- Outer half of the hinge that lets a drone's arm fold sideways by 135 degrees; 1,200 a year.
- Datum: the centre of the butt face, x out along the arm, z up.
- The mating half has a 44 mm square face. Its knuckles, of 6 mm radius, fill z = 9.7 to 17.7 and -17.7 to -9 on a vertical pivot at x = 0, y = 24.
- A 6 mm pivot screw runs in two bushes, 8 mm outside, with 1 mm flanges.
- An M5 swing bolt, hinged on the other half at (-6, -36), swings in from the side. Its cam, of 10.5 mm radius and with cheeks out to z = ±10.5, presses on this part with 1.9 kN and must not slip off.
- The arm is a 38 mm carbon tube, starting at x = 10.
- A 10 mm loom passes through, in a bush that needs a 33 mm bore.
- Load: 112 N upward at x = 338.
- Both ends of the fold need a firm stop.

The thrust bends the joint with 112 x 0.338 = 38 N m. A square flange, 44 mm across and 12 mm thick, meets its partner round the bore, out to the upper and lower edges. Prying over the edge takes 38 / 0.022 = 1.7 kN, which the bolt's 1.9 kN covers.

I mill it from 6061, because knuckle, flange and sleeve must be true to one another. The single knuckle is 16 mm high and fits between the partner's two with the bush flanges. A 3 mm heel behind it lies flat on the other flange at 135 degrees; the butt faces stop the other end.

Opposite the pivot, a forked lug with a 6.2 mm slot takes the bolt. It is 22 mm high, so both cam cheeks bear. They rest in a hollow 2 mm deep, behind a lip that only the open cam clears.

The sleeve grips 42 mm of tube. It is slit and closed by two M3 screws, with a rivet as a second hold.

The model, in FreeCAD:

```python
"""Arm hinge."""

import math
import FreeCAD as App
import Part
from FreeCAD import Vector

FOLD = 135
FLANGE_HALF, FLANGE_T, FLANGE_CORNER = 22, 12, 3
SLEEVE_R, SLEEVE_END, SLEEVE_BORE, TUBE_SEAT = 21.5, 52, 38.05, 10
CABLE_WAY = 33
PIVOT_Y = 24
KNUCKLE_R = 6
BUSH_D = 8
KNUCKLE_MID = 8
RELIEF_Y, RELIEF_DEPTH = 15, 6.5
HEEL = 3  # behind each knuckle; it lies flat on the other flange's side at the end of the fold
HEEL_AT = KNUCKLE_R - (PIVOT_Y - FLANGE_HALF) / math.sin(math.radians(FOLD))
CORNER_R = 3
GAP_R = 3.5
LUG_END, LUG_HALF, LUG_SLOT = 45, 11, 6.2
LOCK_X, LOCK_Y = -6, -36  # the swing bolt's pin
LOCK_SEAT, LOCK_SEAT_R, LOCK_LIP_R = 2, 18, 18.2  # the cam's hollow in the fork, and the lip about the pin that only the open cam clears
EAR_HALF, EAR_REACH, EAR_BLEND, EAR_SCREW_Y, EAR_L = 6, 30, 6.5, 25.5, 18
HINGE_SCREWS = (38.5, 47.5)
HINGE_RIVET = 26
SLIT, SAW_D, SAW_Y, HINGE_SAW_X = 1, 40, 36, 33  # the slitting saw and where its centre stops
SPOT_FACE, RIVET_HOLE = 6.35, 3.3
M3_CLEAR = 3.4


def rounded_face(corners):
    """A face in XY from (x, y, corner radius)."""
    points = [Vector(x, y, 0) for x, y, _ in corners]
    arcs = []
    for i, (_, _, radius) in enumerate(corners):
        p = points[i]
        back = (points[i - 1] - p).normalize()
        ahead = (points[(i + 1) % len(points)] - p).normalize()
        half_angle = back.getAngle(ahead) / 2
        setback = radius / math.tan(half_angle)
        middle = (back + ahead).normalize() * (radius / math.sin(half_angle) - radius)
        arcs.append((p + back * setback, p + middle, p + ahead * setback))
    edges = []
    for i, arc in enumerate(arcs):
        edges.append(Part.Arc(*arc).toShape())
        edges.append(Part.LineSegment(arc[2], arcs[(i + 1) % len(arcs)][0]).toShape())
    return Part.Face(Part.Wire(edges))


def rounded_rectangle(x1, y1, x2, y2, radius):
    return rounded_face([(x1, y1, radius), (x2, y1, radius), (x2, y2, radius), (x1, y2, radius)])


def slot(x1, x2, y, radius):
    """A slot along x between the centres of its ends."""
    a, b = Vector(x1, y - radius, 0), Vector(x2, y - radius, 0)
    c, d = Vector(x2, y + radius, 0), Vector(x1, y + radius, 0)
    return Part.Face(Part.Wire([
        Part.LineSegment(a, b).toShape(),
        Part.Arc(b, Vector(x2 + radius, y, 0), c).toShape(),
        Part.LineSegment(c, d).toShape(),
        Part.Arc(d, Vector(x1 - radius, y, 0), a).toShape(),
    ]))


def extrude_both(face, amount):
    """Extrude a face in XY by the amount each way."""
    return face.translated(Vector(0, 0, -amount)).extrude(Vector(0, 0, 2 * amount))


def to_yz(shape):
    """From XY to YZ: x becomes y, y becomes z and z becomes x."""
    return shape.rotated(Vector(0, 0, 0), Vector(1, 1, 1), 120)


def bore_along_x(radius, start, length):
    cylinder = Part.makeCylinder(radius, length, Vector(0, 0, start))
    return cylinder.rotated(Vector(0, 0, 0), Vector(0, 1, 0), 90)


def turned(profile):
    """A solid of revolution about z from (radius, z) corners."""
    points = [Vector(r, 0, z) for r, z in profile]
    face = Part.Face(Part.makePolygon(points + points[:1]))
    return face.revolve(Vector(0, 0, 0), Vector(0, 0, 1), 360)


def rim(part, radius, at):
    """The circular edges of that radius at that place along x."""
    return [e for e in part.Edges
            if isinstance(e.Curve, Part.Circle)
            and abs(e.Curve.Radius - radius) < 0.001
            and abs(e.CenterOfMass.x - at) < 0.01]


def sleeve_section(radius, half, reach, blend):
    """A round sleeve with a pinch ear toward -x."""
    y = half + blend
    x = -math.sqrt((radius + blend) ** 2 - y ** 2)
    centre = Vector(x, y, 0)
    on_sleeve = centre * (radius / (radius + blend))
    inward = centre * (-1 / (radius + blend))
    middle = centre + (inward + Vector(0, -1, 0)).normalize() * blend
    on_ear = Vector(x, half, 0)
    tip = Vector(-reach, half, 0)

    def below(p):
        return Vector(p.x, -p.y, 0)

    return Part.Face(Part.Wire([
        Part.Arc(below(on_sleeve), Vector(radius, 0, 0), on_sleeve).toShape(),
        Part.Arc(on_sleeve, middle, on_ear).toShape(),
        Part.LineSegment(on_ear, tip).toShape(),
        Part.LineSegment(tip, below(tip)).toShape(),
        Part.LineSegment(below(tip), below(on_ear)).toShape(),
        Part.Arc(below(on_ear), below(middle), below(on_sleeve)).toShape(),
    ]))


def pinch_hole(half):
    """M3 through an ear along z: spot-faced, clear above the slit and tapped below it."""
    return turned([(0, -3 * half), (1.5, -3 * half), (1.5, 0), (M3_CLEAR / 2, 0), (M3_CLEAR / 2, half), (SPOT_FACE / 2, half), (SPOT_FACE / 2, 3 * half), (0, 3 * half)])


def make_flange(knuckles, slot_end):
    """Seen along the arm: the square flange, the roots of its knuckles and the forked lock lug."""
    up = Vector(0, 0, FLANGE_T)
    lug_r = CORNER_R - 0.1
    flange = rounded_face([
        (-FLANGE_HALF, -FLANGE_HALF, FLANGE_CORNER),
        (FLANGE_HALF, -FLANGE_HALF, FLANGE_CORNER),
        (FLANGE_HALF, FLANGE_HALF, FLANGE_CORNER),
        (-FLANGE_HALF, FLANGE_HALF, FLANGE_CORNER),
        (-FLANGE_HALF, LUG_HALF, lug_r),
        (-LUG_END, LUG_HALF, lug_r),
        (-LUG_END, -LUG_HALF, lug_r),
        (-FLANGE_HALF, -LUG_HALF, lug_r),
    ]).extrude(up)
    reach = LUG_END - slot_end - LUG_SLOT / 2
    flange = flange.cut(slot(-LUG_END - reach, -LUG_END + reach, 0, LUG_SLOT / 2).extrude(up))
    for low, high in knuckles:
        root = Part.makeBox(PIVOT_Y + KNUCKLE_R + HEEL - RELIEF_Y, high - low + 2 * CORNER_R, FLANGE_T, Vector(RELIEF_Y, low - CORNER_R, 0))
        flange = flange.fuse(root).removeSplitter()
        for z in (low - CORNER_R, high + CORNER_R):
            middle, reach = FLANGE_HALF + 9, 10 - CORNER_R
            flange = flange.cut(slot(middle - reach, middle + reach, z, CORNER_R).extrude(up))  # undercut, so that the other heel meets a flat
    return to_yz(flange)


def nut_gap():
    """Room for the lock's cam between lug and ear."""
    return rounded_rectangle(FLANGE_T, -FLANGE_HALF - 20, SLEEVE_END - EAR_L, -FLANGE_HALF, GAP_R)


def knuckle_reliefs(knuckles):
    """Room for the other half's knuckles."""
    limits = [-34, *[z for knuckle in knuckles for z in knuckle], 34]
    return [to_yz(rounded_rectangle(RELIEF_Y, low, RELIEF_Y + 22, high, CORNER_R).extrude(Vector(0, 0, RELIEF_DEPTH)))
            for low, high in zip(limits[::2], limits[1::2])]


def hinge_half(knuckles, slot_end, pivot_bore):
    """knuckles: (low, high) along z."""
    flange = make_flange(knuckles, slot_end)
    sleeve = sleeve_section(SLEEVE_R, EAR_HALF, EAR_REACH, EAR_BLEND).extrude(Vector(0, 0, SLEEVE_END - FLANGE_T))
    sleeve = to_yz(sleeve).translated(Vector(FLANGE_T, 0, 0))
    pinch = pinch_hole(EAR_HALF)

    half = flange.fuse(sleeve).removeSplitter()
    half = half.cut(extrude_both(nut_gap(), FLANGE_HALF))
    for relief in knuckle_reliefs(knuckles):
        half = half.cut(relief)

    # the heels' stop faces
    heel_y = PIVOT_Y + KNUCKLE_R
    stop = Part.Face(Part.makePolygon([
        Vector(0, heel_y, 0),
        Vector(HEEL_AT, heel_y, 0),
        Vector(HEEL_AT + HEEL, heel_y + HEEL, 0),
        Vector(0, heel_y + HEEL, 0),
        Vector(0, heel_y, 0),
    ]))
    half = half.cut(extrude_both(stop, FLANGE_HALF))

    for low, high in knuckles:
        half = half.fuse(Part.makeCylinder(KNUCKLE_R, high - low, Vector(0, PIVOT_Y, low))).removeSplitter()
    half = half.cut(Part.makeCylinder(pivot_bore / 2, 4 * FLANGE_HALF, Vector(0, PIVOT_Y, -2 * FLANGE_HALF)))

    half = half.cut(bore_along_x(CABLE_WAY / 2, -SLEEVE_END, 2 * SLEEVE_END))
    half = half.cut(bore_along_x(SLEEVE_BORE / 2, TUBE_SEAT, SLEEVE_END))
    half = half.makeChamfer(0.5, rim(half, SLEEVE_BORE / 2, SLEEVE_END))

    saw = slot(HINGE_SAW_X, 2 * SLEEVE_END - HINGE_SAW_X, -SAW_Y, SAW_D / 2)
    half = half.cut(extrude_both(saw, SLIT / 2))
    for x in HINGE_SCREWS:
        half = half.cut(pinch.translated(Vector(x, -EAR_SCREW_Y, 0)))
    half = half.cut(Part.makeCylinder(RIVET_HOLE / 2, 2 * SLEEVE_R, Vector(HINGE_RIVET, 0, 0)))
    return half.removeSplitter()


ARM_KNUCKLES = ((-KNUCKLE_MID, KNUCKLE_MID),)


def lock_seat():
    """What is cut from the back of the arm's fork: the cam's hollow, and all that lies beyond its lip."""
    bottom, height = -LUG_HALF - 1, 2 * (LUG_HALF + 1)
    beyond = Part.makeBox(2 * FLANGE_T - LOCK_X, 12, height, Vector(LOCK_X, LOCK_Y - 12, bottom))
    beyond = beyond.cut(Part.makeCylinder(LOCK_LIP_R, height, Vector(LOCK_X, LOCK_Y, bottom)))
    seat = Part.makeCylinder(LOCK_SEAT_R, height, Vector(FLANGE_T - LOCK_SEAT + LOCK_SEAT_R, LOCK_Y, bottom))
    seat = seat.fuse(beyond)
    return seat.common(Part.makeBox(20, 28, height, Vector(FLANGE_T - 10, LOCK_Y - 2 - 14, bottom)))


def make_arm_hinge():
    blank = hinge_half(ARM_KNUCKLES, -LOCK_Y - 5 / 2, BUSH_D)
    return blank.cut(lock_seat())


result = make_arm_hinge()
Part.show(result)
```
